A toy robot's chest plate has louvres and small slots on its right side, which should glow evenly in blue from one LED behind them. This part spreads the light. Positions are from the shoulder axis at mid-width: x to the figure's left, z up, y forward.

- Openings: all within x −17 to −42 and z −3 to −33.
- Plate: ABS, 1.3 mm thick, curved both ways. The part goes on from behind.
- Two pegs on the plate, about 2.1 mm across at the part, at (x −29, z −0.6) and (x −26, z −34.8). Their distance scatters by ±0.2 mm between mouldings.
- LED: 3 mm, at x −32.5, z −18.6, its tip at y 21.8, flush with the torso's wall that holds it.
- Free depth behind the plate's wall: at least 4 mm.
- It must stay on when the plate is taken off and dropped.
- 100,000 a year.

One LED has to fill an area far wider than itself, so the part is a curved sheet of clear blue polycarbonate with rough dots on its back. It is injection moulded and follows the inside of the plate. At 1.6 mm thick and 0.45 mm off the wall, the sheet uses about half of the free depth.

From a plain frosted sheet the glow would not be even: the LED's tip is only 2.3 mm behind the sheet, the farthest slots lie 15 mm to its side, nearly 70° off its axis, and the outer ones lie behind its tip. The LED can't move back for a wider view: the window this needs in the torso's wall would cut into a screw boss and the shoulder's seat. So the lens is a light guide. A stem on its back, 3.6 mm across and 1 mm long at its middle, faces the LED with a flat end, 1.3 mm from the tip. It reaches 3.9 mm behind the plate's wall, still within the free depth. Opposite the stem, the front has a cone-shaped hollow, about 3.5 mm wide and 2.1 mm deep. Light along the LED's axis meets its flanks at 45° or more, and they throw it sideways into the sheet, since polycarbonate reflects all light that meets its face from inside at more than 39°. The sheet slopes by nearly 30° there, so the cone is a little narrow and leans 7° outward: an upright one with 45° flanks would throw about a third of the inward light out through the stem's side. In place of an even frost, fine rough dots on the back, sparse round the stem and denser outward, let the light out at the openings. All other faces are polished. The dots' spacing is still to be set on lit samples, until the glow is even. They are etched into the mould, and the model below doesn't draw them.

The outline runs past the openings on every side, so no bare edge shows through a slot. The rim tapers toward one point behind the lens. That keeps it nearly square to the curved faces, where a straight cut would leave a feather edge on the steep side.

The two pegs are 34 mm apart and scatter by ±0.2 mm. Both holes therefore have 0.2 mm of play on the diameter, which takes up that error. At the nominal distance it leaves 0.1 mm a side. At either end of the scatter each peg touches its hole on one side and stands 0.2 mm off on the other, still narrow enough for a thickened solvent cement to bridge, so each peg is bonded all round.

CAD program (build123d, mm):

```python
"""Right chest lens, about the brief's datum, but forward is -y here."""

import math
from functools import cache, partial
from build123d import *

SIDE = Plane.YZ
FACE = Plane.XZ
FAR = 150  # beyond every piece
WALL = 1.3
DRAFT = 1
BORE_DRAFT = 0.7
CHEST_BACK = -3
CHEST_ROWS = [(-62, 32, 0, 19.5, 2.7), (-56, 32.8, 0, 21, 2.7), (-50, 34.3, 0, 23.3, 2.7), (-44, 37, 0, 27, 2.7), (-38, 42, 0, 30, 2.7), (-30, 47, 0, 32.3, 2.7), (-19, 49.3, 0, 33.5, 2.7),
              (-8, 47.5, 0, 32, 2.7), (2, 42.8, 0, 28.7, 2.7), (9, 39.3, 0, 25, 2.7), (14, 37.8, 0, 22, 2.6), (16.5, 36.5, 0, 18.5, 2.5)]
LENS = [(15, -27.5), (15, -21.5), (21.5, -3), (28.5, 9.5), (37.5, 13), (50, 5), (59, -2), (59.5, -17), (44.5, -35), (33.5, -42), (21, -39)]
LENS_FRONT, LENS_APEX = 34, (17, -24.5, -14)  # its rim runs from that outline toward one point, and so is nearly square to its faces
LENS_GAP, LENS_T = 0.45, 1.6
LENS_PEGS, LENS_PEG_D, LENS_PEG_PLAY = [(29, -0.6), (26, -34.8)], 2, 0.2
CHEST_LED, STEM_D, STEM_END = (32.5, -18.6), 3.6, 23.1  # the stem's flat end faces the LED, whose tip stands at 21.8
HOLLOW_TIP, HOLLOW_ANGLE, HOLLOW_LEAN = 23.9, 38, 7  # how far forward the cone's tip lies, the angle from its axis to its flanks, and how far it leans outward


def tan(angle):
    return math.tan(math.radians(angle))


def flip(corners):
    """The same outline on the other side of the middle."""
    return [(-u, *rest) for u, *rest in corners]


def outline(corners, inset=0):
    """The face inside corners (u, v, bow), drawn in by inset. bow: how far the side to the next corner arches outward."""
    points, bows = [Vector(c[:2]) for c in corners], [(*c, 0)[2] for c in corners]
    sides = list(zip(points, points[1:] + points[:1]))
    turn = math.copysign(1, sum(a.cross(b).Z for a, b in sides))
    normals = [(b - a).normalized().cross(Vector(0, 0, turn)) for a, b in sides]
    spreads = [2 * turn * math.degrees(math.atan(2 * bow / (b - a).length)) for (a, b), bow in zip(sides, bows)]
    meeting = [(normals[k - 1].rotate(Axis.Z, spreads[k - 1]), normals[k].rotate(Axis.Z, -spreads[k])) for k in range(len(points))]
    moved = [p - (m + n) * (inset / (1 + m.dot(n))) for p, (m, n) in zip(points, meeting)]
    edges = [Edge.make_three_point_arc(p, (a + b) / 2 + n * (bow - inset), q) if bow else Edge.make_line(p, q)
             for p, q, (a, b), n, bow in zip(moved, moved[1:] + moved[:1], sides, normals, bows)]
    return Face(Wire(edges))


def stack(plane, levels, wall=0):
    """A faceted body through outlines (h, corners), from its open side to its top. With wall: the room inside it."""
    way = math.copysign(1, levels[-1][0] - levels[0][0])
    drops = [math.copysign(1, wall)] + [0.6] * (len(levels) - 2) + [1]
    with BuildPart() as body:
        loft([plane.offset(h - way * wall * drop) * outline(corners, wall) for (h, corners), drop in zip(levels, drops)], ruled=True)
    return body.solid()


def post(plane, at, d, h0, h1, draft=BORE_DRAFT):
    """A round boss or hole, d across at h0."""
    foot = Plane(plane.from_local_coords((*at, h0)), x_dir=plane.x_dir + plane.y_dir * 0.3, z_dir=plane.z_dir * (h1 - h0))
    if draft:
        return Solid.make_cone(d / 2, d / 2 - abs(h1 - h0) * tan(draft), abs(h1 - h0), foot)
    return Solid.make_cylinder(d / 2, abs(h1 - h0), foot)


def even(rows, count):
    """Rows at even steps, on curves that pass through the given ones and never overshoot them."""
    steps = [math.hypot(b[0] - a[0], max(abs(b[1] - a[1]), abs(b[2] - a[2]))) for a, b in zip(rows, rows[1:])]
    rates = [[(v - u) / h for u, v in zip(a, b)] for a, b, h in zip(rows, rows[1:], steps)]
    slopes = [rates[0], *([2 * p * q / (p + q) if p * q > 0 else 0 for p, q in zip(a, b)] for a, b in zip(rates, rates[1:])), rates[-1]]
    out = []
    for i in range(count):
        s, k = i * sum(steps) / (count - 1), 0
        while k < len(steps) - 1 and s > steps[k]:
            s, k = s - steps[k], k + 1
        t, h = s / steps[k], steps[k]
        out.append([(1 + 2 * t) * (1 - t) ** 2 * a + t * (1 - t) ** 2 * h * p + t * t * (3 - 2 * t) * b + t * t * (t - 1) * h * q
                    for a, b, p, q in zip(rows[k], rows[k + 1], slopes[k], slopes[k + 1])])
    return out


def level(parting, z):
    """The height at z of a parting line given as rising points (z, h)."""
    for (z0, h0), (z1, h1) in zip(parting, parting[1:]):
        if z < z1:
            return h0 + (h1 - h0) * max(z - z0, 0) / (z1 - z0)
    return parting[-1][1]


FLAT = ((0, 0),)


def arch(plane, row, base, tilt):
    """One section of a dome: a rounded arch over u0 to u1 whose feet run on below the parting."""
    z, u0, u1, top, fullness = row
    turns = [math.pi * k / 12 for k in range(7)]
    wide, high = [math.cos(t) ** (2 / fullness) for t in turns[:-1]] + [0], [math.sin(t) ** (2 / fullness) for t in turns]
    quarter = [(1, -2 * high[1]), (1, -high[1]), *zip(wide, high)]
    half, rise = (u1 - u0) / 2 * 6 / (5 + wide[1]), (top - base) * 3 / (2 + high[5])
    lean = min(1.5 * tan(DRAFT) * abs(rise), 0.3 * half)
    poles = [plane.from_local_coords(((u0 + u1) / 2 + a * (half - lean * b), z + tilt * abs(rise) * b, base + rise * b)) for a, b in quarter + flip(quarter[-2::-1])]
    curve = Edge.make_bspline(poles, [0] * 3 + list(range(len(poles) - 2)) + [len(poles) - 3] * 3, 3)
    return Wire([curve, Edge.make_line(poles[-1], poles[0])])


@cache
def dome(plane_is_side, rows, side, parting, wall):
    """See form()."""
    fine = even([(z, u0, u1, h1 if side > 0 else h0, n if not isinstance(n, tuple) else n[side > 0]) for z, u0, u1, h0, h1, n in rows], 80)
    low, high, moved = rows[0][0] + wall, rows[-1][0] - wall, []
    for k, (z, u0, u1, top, n) in enumerate(fine):
        a, b = fine[max(k - 3, 0)], fine[min(k + 3, len(fine) - 1)]
        d0, d1, dh = (wall * min(math.hypot(1, (b[i] - a[i]) / (b[0] - a[0])), 3 if wall > 0 else 1.5) for i in (1, 2, 3))
        moved.append([z, u0 + d0, u1 - d1, top - side * dh, n])
    kept = [r for r in moved if low + 0.2 < r[0] < high - 0.2 and r[2] - r[1] > 1.5 and side * (r[3] - level(parting, r[0])) > 0.8]
    if kept[0][0] < low + 2 + abs(wall):
        kept = [[low, *kept[0][1:]], *kept]
    if kept[-1][0] > high - 2 - abs(wall):
        kept.append([high, *kept[-1][1:]])
    count = min(max(round((high - low) / 4), 10), 18)
    sections = [arch(SIDE if plane_is_side else FACE, row, level(parting, row[0]), 1.5 * tan(DRAFT) * (1 - 2 * k / (count - 1)))
                for k, row in enumerate(even(kept if wall else fine, count))]
    return Solid.make_loft(sections)


def form(plane, rows, side, parting=FLAT):
    """The smooth skin of a half shell through rising rows (z, u0, u1, h0, h1, fullness), on one side of its parting.
    A symmetric body has rows (z, half width, back, front, fullness). Fullness 2 is an ellipse and 5 nearly square.
    The result gives the body that lies a given wall inside the skin."""
    rows = [row if len(row) == 6 else (row[0], -row[1], row[1], -row[2], *row[3:]) for row in rows]
    return partial(dome, plane is SIDE, tuple(rows), side, tuple(parting))


def cut(*solids):
    add(list(solids), mode=Mode.SUBTRACT)


def within(body, solids):
    around = Solid.make_box(4 * FAR, 4 * FAR, 4 * FAR, Plane((-2 * FAR,) * 3)).cut(body)
    return [piece for solid in solids for piece in solid.cut(around).solids()]


def crown(rows, u, z):
    """How far forward a symmetric skin stands at (u, z)."""
    half, front, n = (level([(row[0], row[k]) for row in rows], z) for k in (1, 3, 4))
    return front * (1 - min(abs(u) / half, 0.99) ** n) ** (1 / n)


def chest_skin(wall):
    return form(FACE, CHEST_ROWS, 1, [(0, CHEST_BACK)])(wall)


@cache
def make_left_chest_lens():
    """A stem takes in the LED's light, the hollow before it throws it into the sheet, and rough dots on the back, not drawn here, let it out."""
    a, b, h = LENS_APEX
    foot = [(a + (u - a) * h / (h - LENS_FRONT), b + (v - b) * h / (h - LENS_FRONT)) for u, v in LENS]
    hollow = Plane(FACE.from_local_coords((*CHEST_LED, HOLLOW_TIP)), x_dir=(0, 0, 1), z_dir=(tan(HOLLOW_LEAN), -1, 0))
    with BuildPart() as lens:
        add(within(chest_skin(WALL + LENS_GAP), [stack(FACE, [(0, foot), (LENS_FRONT, LENS)])]))
        cut(chest_skin(WALL + LENS_GAP + LENS_T))
        add(within(chest_skin(WALL + LENS_GAP + LENS_T / 2), [post(FACE, CHEST_LED, STEM_D, STEM_END, 30, -DRAFT)]))
        cut(post(hollow, (0, 0), 0.2, 0, 6, -HOLLOW_ANGLE))
        cut(*[post(FACE, peg, LENS_PEG_D + 0.2 + LENS_PEG_PLAY, crown(CHEST_ROWS, *peg) + 2, 10) for peg in LENS_PEGS])
    return lens.part


result = mirror(make_left_chest_lens(), Plane.YZ)
```
